One pinion between two racks opens and shuts a small gripper. Design the rack; both are alike. Zero is the pinion's axis with the jaws open, at the jaw's underside.

- Pinion: stainless steel, module 0.5, 20 teeth, 20 degree pressure angle. Its teeth run from 7 mm below the jaw's underside to above it.
- The rack hangs under the jaw, from two M3 threads at x 24.5 and 32.5, y 9. A rib on the jaw stands behind it at y 12.5, from x 20.5 to 32.
- The jaw moves 5.5 mm toward -x.
- The motor gives 0.06 N m, shared by both racks.
- Little grease, no attention for years; 800 a year.

The motor's 0.06 N m at a 5 mm pitch radius makes 12 N, or 6 N for each rack. Strength is therefore no issue: on a tooth 6 mm wide, 1.1 mm high and 1.2 mm thick at its root, that is about 5 MPa. Wear matters more. Free-cutting brass runs well on a stainless pinion with little grease, where stainless on stainless could gall.

The bar is 43 x 8 x 6 mm, milled flat, and the teeth are then cut on a rack mill. Its 6 mm height lies wholly within the pinion's face.

Contact travels from x 0 to 5.5 along the rack. Twelve gaps, from x -3.9 to 13.4, keep whole teeth in mesh beyond both ends. A backlash of 0.16 mm, half from the rack and half from the pinion, lets the jaws run freely.

The toothed end is unsupported, so the back lies flat against the jaw's rib and the two screws only clamp.

The model, in build123d:

```python
"""Rack. x and y count from the pinion's axis with the jaws open. The jaw's underside, the brief's zero, lies at z 219 here."""

import math
from typing import NamedTuple
from build123d import *

Z = Vector(0, 0, 1)
JAW_Z = 219
MODULE = 0.5
TEETH = 20
BACKLASH = 0.08
RACK_X = (-6, 37)
RACK_Z = 213
RACK_Y = 12.5
PITCH_R = MODULE * TEETH / 2
RACK_GAPS = range(-3, 9)


def block(x0, x1, y0, y1, z0, z1, mode=Mode.ADD):
    with Locations(((x0 + x1) / 2, (y0 + y1) / 2, (z0 + z1) / 2)):
        Box(abs(x1 - x0), abs(y1 - y0), abs(z1 - z0), mode=mode)


def rod(d, at, way, length, mode=Mode.ADD, end_d=None):
    """A cylinder or cone from one point, or from each of a list of points."""
    with Locations(*[Plane(origin=p, z_dir=way) for p in (at if isinstance(at, list) else [at])]):
        if end_d is None:
            Cylinder(d / 2, length, align=(Align.CENTER, Align.CENTER, Align.MIN), mode=mode)
        else:
            Cone(d / 2, end_d / 2, length, align=(Align.CENTER, Align.CENTER, Align.MIN), mode=mode)


def hole(d, at, way, depth, lead_in=0):
    rod(d, at, way, depth, Mode.SUBTRACT)
    if lead_in:
        rod(d + 2 * lead_in, at, way, lead_in, Mode.SUBTRACT, d)


def outline(points):
    """A closed sketch through corners (u, v) or (u, v, radius)."""
    if sum(a[0] * b[1] - a[1] * b[0] for a, b in zip(points, points[1:] + points[:1])) < 0:
        points = points[::-1]
    with BuildSketch() as shape:
        Polygon(*[p[:2] for p in points], align=None)
        for u, v, radius in (p for p in points if len(p) > 2 and p[2]):
            fillet(min(shape.vertices(), key=lambda corner: math.hypot(corner.X - u, corner.Y - v)), radius)
    return shape.sketch


def paired(points):
    """The corners of one half, followed by their mirror images."""
    return [*points, *[(-p[0], *p[1:]) for p in reversed(points)]]


def seat(at, z_dir, x_dir=None):
    return Location(Plane(origin=at, z_dir=z_dir, x_dir=x_dir))


class Screws(NamedTuple):
    """A pattern of screws: they enter the clamped piece at the points, and reach their thread after grip."""
    head: str
    d: float
    length: float
    way: Vector
    grip: float
    points: list
    sink: float = 0

    def moved(self, *places):
        turned = (Location((0, 0, 0), places[0].orientation) * Pos(self.way)).position
        return self._replace(way=turned, points=[(place * Pos(p)).position for place in places for p in self.points])

    def clear(self):
        d = CLEARANCE[self.d]
        hole(d, self.points, self.way, self.grip, (2.24 * self.d + 0.1 - d) / 2 * (self.head == SUNK))
        if self.sink:
            hole(COUNTERBORE[self.d], self.points, self.way, self.sink)

    def tap(self, depth=None):
        hole(self.d, [Vector(p) + self.way * self.grip for p in self.points], self.way, depth or self.length + self.sink - self.grip + 2.5)

    def places(self, *mounts):
        return [m * seat(Vector(p) + self.way * self.sink, -self.way) for m in mounts or [Pos()] for p in self.points]


BUTTON = "ISO7380"
SUNK = "ISO10642"
CLEARANCE, COUNTERBORE = {2.5: 2.9, 3: 3.4, 4: 4.5, 5: 5.5}, {3: 6.2, 4: 8, 5: 9.5}
RACK_SCREWS = Screws(BUTTON, 3, 12, Z, JAW_Z - RACK_Z, [(x, 9, RACK_Z) for x in (24.5, 32.5)])
PRESSURE = math.radians(20)
toothed = True

pitch, half, slope = math.pi * MODULE, (math.pi * MODULE / 2 + BACKLASH) / 2, math.tan(PRESSURE)
with BuildPart() as rack:
    block(*RACK_X, PITCH_R - MODULE, RACK_Y, RACK_Z, JAW_Z)
    if toothed:
        gap = outline(paired([(half + MODULE * slope, PITCH_R - MODULE), (half - 1.25 * MODULE * slope, PITCH_R + 1.25 * MODULE)]))
        with BuildSketch(Plane.XY.offset(RACK_Z)):
            with Locations(*[((k + 0.5) * pitch, 0) for k in RACK_GAPS]):
                add(gap)
        extrude(amount=JAW_Z - RACK_Z, mode=Mode.SUBTRACT)
    RACK_SCREWS.clear()

result = rack.part
```
